Two plugged leads bring power and video to a sewer camera, and this part leads them into its rear cap. Datum: the 11 mm lead hole in the cap's flat top; x to the right, y rearward, z up from the flat.
- The cap has M4 threads, 7 mm of engagement, at x = ±14, y = 9.5. The camera tube starts at y = -11 and the cap ends at y = 15.
- Two panel sockets, M10 x 1 with 5 mm of thread, a 12 mm hexagon and an O-ring of their own, face left. Their plugs are 11 mm across and are tightened by hand.
- The sockets' wires, in two 2 mm leads, go down through the lead hole.
- An O-ring 15 x 2 is available for the joint.
- The leads get tugged, and the camera works under water.

Both sockets face the same way, so they go one above the other, 24 and 39 mm above the flat. The 15 mm between them keeps their hexagons apart and leaves 4 mm between the plugs.

The tower is one block of anodised aluminium, 39 x 25.7 x 48 mm. A 12 mm bore from below stops 3 mm under the top, and the two socket holes run into it from the side. So apart from the sockets only the foot needs a seal, and there a groove round the bore holds the O-ring.

The screws stand outside that ring. Their heads are sunk 20 mm, which lets M4 x 35 screws reach the cap. One counterbore passes close behind the upper socket's thread, so the sockets sit 1 mm forward of the bore's centre, and 1.5 mm of wall remains.

Milling from below and above makes it; the socket threads are tapped in a jig.

CAD program (CadQuery, mm):

```python
"""Cable tower.

The origin lies on the camera's axis: the brief's datum is at x = 0, y = 419, z = 30 here, and the axes point the same way.
"""

import cadquery as cq

CLEARANCE = {2: 2.4, 2.5: 2.9, 3: 3.4, 4: 4.5, 5: 5.5, 6: 6.6, 8: 9}
COUNTERBORE = {2.5: 5, 3: 6, 4: 8, 5: 10}
GROOVE_W = 2.6
GROOVE_DEEP = 1.5
GROOVE_OUT = 2.5
GLAND_M = 10
GLAND_THREAD = 5
TUBE_Y = (125, 408)
CAP_Y = (390, 434)
CAP_FLAT = 30
TOWER_X = 19.5
TOWER_TOP = 78
TOWER_BORE_Y = 419
TOWER_BORE_D, TOWER_SCREWS, TOWER_SEAT, TOWER_SOCKETS = 12, [(-14, 428.5), (14, 428.5)], 58, [(TOWER_BORE_Y - 1, 54), (TOWER_BORE_Y - 1, 69)]


def groove(d):
    """The O-ring groove round an opening."""
    middle = d / 2 + GROOVE_OUT
    return (
        cq.Workplane("XY", origin=(0, TOWER_BORE_Y, CAP_FLAT))
        .circle(middle + GROOVE_W / 2)
        .circle(middle - GROOVE_W / 2)
        .extrude(GROOVE_DEEP)
    )


def port(d, thread, depth):
    """A way through a wall, with a thread of 1 mm pitch at its mouth."""
    mouths = cq.Workplane("YZ", origin=(-TOWER_X, 0, 0)).pushPoints(TOWER_SOCKETS)
    return mouths.circle(d / 2).extrude(thread).union(mouths.circle((d - 1) / 2).extrude(depth))


y0, y1 = TUBE_Y[1] + 0.3, CAP_Y[1]
tower = (
    cq.Workplane("XY", origin=(0, (y0 + y1) / 2, CAP_FLAT))
    .rect(2 * TOWER_X, y1 - y0)
    .extrude(TOWER_TOP - CAP_FLAT)
    .edges("|Z")
    .fillet(4)
)
tower = tower.cut(groove(TOWER_BORE_D))

bore = (
    cq.Workplane("XY", origin=(0, TOWER_BORE_Y, CAP_FLAT))
    .circle(TOWER_BORE_D / 2)
    .extrude(TOWER_TOP - CAP_FLAT - 3)
)
tower = tower.cut(bore)

tower = (
    tower.copyWorkplane(cq.Workplane("XY", origin=(0, 0, TOWER_TOP)))
    .pushPoints(TOWER_SCREWS)
    .cboreHole(CLEARANCE[4], COUNTERBORE[4], TOWER_TOP - TOWER_SEAT)
)
tower = tower.cut(port(GLAND_M, GLAND_THREAD + 2, TOWER_X))

result = tower
```
